The clear cover of a pond buoy keeps water off a satellite antenna while letting radio and a status lamp's light through. It comes off at every service. Heights count from its seat on an aluminium housing, on the axis.

The housing offers a flat face with a 232 × 4 mm O-ring, bounded by an upright spigot 248.2 mm in diameter that drops 4.5 mm from the seat to a shoulder. A V-band with 20° flanks clamps cover and housing over rims 254 mm across; the cover's flank starts at +2.5 mm on that diameter. The antenna is 92 mm wide up to +69 mm and narrows to its top at +90 mm. Expect IP67 immersion, sun, -10 to +40 °C and knocks in vans. Yearly quantity: 200.

Knocks and clarity together call for polycarbonate, here in a UV-protected grade. At 200 a year it is thermoformed from sheet, as an injection tool this size would not pay. Forming leaves the thickness uneven, so seat, lip and clamping flank are turned afterwards in one chucking.

The crown is a sphere of 111 mm radius, 4 mm thick and 99 mm high, which leaves just under 5 mm over the antenna. One metre of water stresses it by only 0.01 × 109 / (2 × 4) = 0.14 MPa.

The flange is 4 mm thick with a 20° flank for the band. Its lip reaches 4 mm down round the spigot, stopping 0.5 mm above the shoulder so that the seat closes first. The lip's bore is 249 mm. Between 20 and -10 °C polycarbonate shrinks about 0.3 mm more than aluminium over that diameter, so the 0.8 mm of play keeps the lip from gripping and cracking.

The part in CadQuery (millimetres):

```python
"""Dome."""

import math
import cadquery as cq

HEIGHT = 456
FLOAT_Z = 145
FLOAT_H = 131
FLOAT_TOP = FLOAT_Z + FLOAT_H
RIM_D = 254
RIM_Z = 76
RIM_GRIP = 15
RIM_ANGLE = 20
MOUTH_Z = 81
EDGE_BREAK = 0.5
SPIGOT_D = 248.2
SPIGOT_PLAY = 0.8
TAN_RIM = math.tan(math.radians(RIM_ANGLE))
DOME_R, DOME_T, DOME_BLEND = 111, 4, 3
DOME_LIP_H = 4  # round the spigot; lip, seat and cone are turned
DOME_Z = FLOAT_TOP + MOUTH_Z
DOME_EDGE = RIM_Z + RIM_GRIP / 2 - MOUTH_Z
DOME_CONE_R = RIM_D / 2 - (DOME_T - DOME_EDGE) / TAN_RIM


def dome_section(wall, rim):
    """Half the section of all that lies under the dome's outside (wall 0) or inside; rim is its outline from the flange's level down."""
    centre, radius, level = HEIGHT - DOME_R - DOME_Z, DOME_R - wall, DOME_T - wall
    blend = DOME_BLEND + wall
    # centre of the blend, from the centre of the sphere
    blend_z = level + blend - centre
    blend_x = math.sqrt((radius + blend) ** 2 - blend_z**2)
    touch = radius / (radius + blend)
    return (
        cq.Workplane("XZ")
        .polyline([(0, rim[-1][1]), *reversed(rim)])
        .lineTo(blend_x, level)
        .tangentArcPoint((blend_x * touch, centre + blend_z * touch), relative=False)
        .tangentArcPoint((0, centre + radius), relative=False)
        .close()
    )


r, bore = RIM_D / 2, (SPIGOT_D + SPIGOT_PLAY) / 2
# its wall is drawn at the mean; forming leaves the crown thinner and the foot thicker
outside = dome_section(0, [(DOME_CONE_R, DOME_T), (r, DOME_EDGE), (r, -DOME_LIP_H)]).revolve(
    360, (0, 0, 0), (0, 1, 0)
)
inside = dome_section(
    DOME_T, [(bore, 0), (bore, EDGE_BREAK - DOME_LIP_H), (bore + EDGE_BREAK, -DOME_LIP_H)]
).revolve(360, (0, 0, 0), (0, 1, 0))

result = outside.cut(inside)
```
